A control cabinet of welded sheet is divided into bays, one above the other, and each division needs a floor that also backs the joint between two doors. Inside, the side walls are 537 mm apart. Each wall has a 25 mm return at the front and another at the rear, with bent corners of small radius; the rear wall lies against the inside of the rear returns, and its inner face is 525.4 mm behind the front return. The doors meet with a 3 mm gap, and dust must not blow straight through it. One of these floors carries a 6 kg computer. Cables with their plugs go down near the right rear corner, through a rubber grommet for a 60 mm hole. Three go into each cabinet, 360 a year.

This is a channel bent from 1.52 mm DC01: a flat face with a 25 mm lip turned down at the front and at the rear. The lips make thin sheet stiff enough for the computer and give edges to weld to.

The front lip has a second job. The shelf is set 12.5 mm above the middle of the door gap, so the lip reaches equally far above and below it and closes the way in.

The face fills the space between the walls, 537 x 525.4 mm, and is welded to them. At the four corners the last 3 mm of the width is notched out. The front lip would otherwise ride up on the bent corners of the side walls; at the rear the bends begin just behind the lip, and the notch leaves room for one of larger radius.

A 60 mm hole, 180 mm right of the middle and towards the rear, takes the grommet.

The model, in build123d:

```python
"""Cabinet shelf. y = 0 is the outer face of the walls' front return, one sheet thickness ahead of the shelf."""

from build123d import *

SHEET = 1.52
CAB_W = 540
CAB_DEEP = 530
SHELF_LIP = 25
SHELF_HOLE = (180, 440, 60)
X = Vector(1, 0, 0)
Z = Vector(0, 0, 1)
SIDES = (-1, 1)
LOW = (Align.CENTER, Align.CENTER, Align.MIN)


def aim(at, way, x=None):
    """The place at a point whose z axis points along way."""
    return Location(Plane(at, x_dir=x, z_dir=way))


def wide(size, middle=0):
    return middle - size / 2, middle + size / 2


def slab(x, y, z, mode=Mode.ADD):
    """A block between two limits on each axis."""
    with Locations((min(x), min(y), min(z))):
        Box(abs(x[1] - x[0]), abs(y[1] - y[0]), abs(z[1] - z[0]), align=Align.MIN, mode=mode)


def holes(points, way, d, depth):
    with Locations(*[aim(p, way) for p in points]):
        Cylinder(d / 2, depth, align=LOW, mode=Mode.SUBTRACT)


def folded(points, t, radius=None):
    """The section of a bent sheet: points run along one face, the metal lies to their left."""
    radius, face = radius or t, [Vector(p) for p in points]
    ways = [(b - a).normalized() for a, b in zip(face, face[1:])]
    lefts = [Z.cross(w) for w in ways]
    other = [p + (a + b) * t / (1 + a.dot(b)) for p, a, b in zip(face, [lefts[0], *lefts], [*lefts, lefts[-1]])]
    with BuildSketch() as section:
        Polygon(*[(p.X, p.Y) for p in face + other[::-1]], align=None)
        for k in range(1, len(face) - 1):
            outer, inner = (face[k], other[k]) if ways[k - 1].cross(ways[k]).Z > 0 else (other[k], face[k])
            fillet(section.vertices().sort_by_distance(inner)[0], radius)
            fillet(section.vertices().sort_by_distance(outer)[0], radius + t)
    return section.sketch


def along_x(sketch, limits, mode=Mode.ADD):
    """Extrudes a section drawn in y and z."""
    extrude(Plane.YZ.offset(min(limits)) * sketch, abs(limits[1] - limits[0]), dir=X, mode=mode)


def cabinet_tier(t):
    """A channel between the sides: its face lies on z = 0, its lips hang down."""
    front, rear, w = SHEET, CAB_DEEP - 2 * SHEET, CAB_W / 2 - SHEET
    with BuildPart() as tier:
        along_x(folded([(rear, -SHELF_LIP), (rear, 0), (front, 0), (front, -SHELF_LIP)], t), wide(2 * w))
        for s in SIDES:
            for y in ((0, front + 3 * t), (rear - 3 * t, CAB_DEEP)):
                slab((s * (w - 3), s * w), y, (-SHELF_LIP, 0), Mode.SUBTRACT)
    return tier.part


with BuildPart() as shelf:
    add(cabinet_tier(SHEET))
    holes([(*SHELF_HOLE[:2], 0)], -Z, SHELF_HOLE[2], SHEET)

result = shelf.part
```
